Where a flat lead leaves a small servo's case, it needs protection from sharp bends and tugs, and mud must stay out. The lead has three 1.5 mm cores side by side, joined by webs. It passes through a notch 5.8 mm wide and 2.8 mm high, centred on the lead's axis, in a wall 1.7 mm thick. The notch is open at the top until a cover closes it. A 0.5 mm cord seal crosses above the lead, in a step 0.4 mm deep that begins 0.5 mm in from the outer face. Inside, the floor is 1.9 mm below the axis and the free width is 7.6 mm. From 0.7 mm below the axis down, ledges in the corners narrow it to 6.1 mm at the wall, widening inwards at 45° on both sides, with the corners rounded to 1.6 mm. We need 3,000 a year.

The piece must bend with the lead and squeeze into the notch, so it is moulded in TPE, with a side core for the lead's passage.

A neck fills the notch. It is 6.0 x 3.0 mm, 0.1 mm oversize on each side, so closing the case presses it onto the lead and shuts the gap. Its top is cut down along the wall's step, so the cord seal crosses it without a hump.

Collars of 7 x 3.8 mm stand on both sides of the wall, 0.6 mm thick outside and 0.8 mm inside. The inner one keeps a tug from pulling the piece out. At 7 mm all the way down, its lower corners would run up to 0.46 mm into the ledges, over half its thickness. So from 0.6 mm below the axis down it is 5 mm wide, and passes between them. Above that it keeps its 7 mm, and overlaps the wall by 0.6 mm on each side of the notch.

Outside, the sleeve reaches 4.9 mm from the wall and tapers from 3.1 to 2.7 mm in height. It is stiffest at the root, so the bend is spread along the lead and not concentrated at the case's edge. About 0.6 mm of wall is left round the cores at the tip.

The model, in CadQuery:

```python
"""Strain relief. Its origin is on the lead's axis, at the case's end face."""

import cadquery as cq

LOWER_SEAM = 4.1
SEAL_INSET = 0.5
SEAL_STEP = 0.4
TRAY_WALL = 1.7
LEAD_Z, CORE_D = 2.7, 1.5
BOOT_L, BOOT_ROOT_H, BOOT_TIP_H, COLLAR_T, COLLAR_H = 4.9, 3.1, 2.7, 0.6, 3.8
NECK_W, COLLAR_W, INNER_COLLAR_T, LEAD_WEB = 5.8, 7, 0.8, 0.6
COLLAR_FOOT_W, COLLAR_FOOT_DROP = 5, 0.6  # width of the inner collar's foot, and how far below the axis it begins
NECK_SQUEEZE = 0.1  # a side: the cases close the neck on the lead, by 13% of its wall, and by 29% where it is cut down for the seal
NECK_H = 2 * (LOWER_SEAM - LEAD_Z)


def lead_way():
    """The way of the flat lead: three cores and the webs between them."""
    way = cq.Workplane("YZ").rect(2 * CORE_D, LEAD_WEB).extrude(2 * BOOT_L, both=True)
    for k in (-1, 0, 1):
        way = way.union(
            cq.Workplane("YZ").center(k * CORE_D, 0).circle(CORE_D / 2).extrude(2 * BOOT_L, both=True)
        )
    return way


hollow = True

root = cq.Sketch().rect(NECK_W + BOOT_ROOT_H - BOOT_TIP_H, BOOT_ROOT_H).vertices().fillet(1)
tip = cq.Sketch().rect(NECK_W, BOOT_TIP_H).vertices().fillet(1)
part = (
    cq.Workplane("YZ", origin=(COLLAR_T, 0, 0))
    .placeSketch(root, tip.moved(cq.Location(cq.Vector(0, 0, BOOT_L - COLLAR_T))))
    .loft()
)
for x, length in ((0, COLLAR_T), (-TRAY_WALL, -INNER_COLLAR_T)):
    part = part.union(
        cq.Workplane("YZ", origin=(x, 0, 0))
        .rect(COLLAR_W, COLLAR_H)
        .extrude(length)
        .edges("|X")
        .fillet(0.6)
    )
part = part.union(
    cq.Workplane("YZ").rect(NECK_W + 2 * NECK_SQUEEZE, NECK_H + 2 * NECK_SQUEEZE).extrude(-TRAY_WALL)
)
# the neck carries the lower case's step for the seal across the notch
part = part.cut(
    cq.Workplane("YZ", origin=(-SEAL_INSET, 0, NECK_H / 2 - SEAL_STEP + NECK_SQUEEZE))
    .rect(COLLAR_W, NECK_H, centered=(True, False))
    .extrude(-(TRAY_WALL - SEAL_INSET))
)
# the inner collar's foot passes between the ledges in the case's corners
part = part.cut(
    cq.Workplane("YZ", origin=(-TRAY_WALL, 0, -COLLAR_FOOT_DROP - COLLAR_H / 2))
    .rarray(COLLAR_W + COLLAR_FOOT_W, 1, 2, 1)
    .rect(COLLAR_W, COLLAR_H)
    .extrude(-INNER_COLLAR_T)
)
if hollow:
    part = part.cut(lead_way())

result = part
```
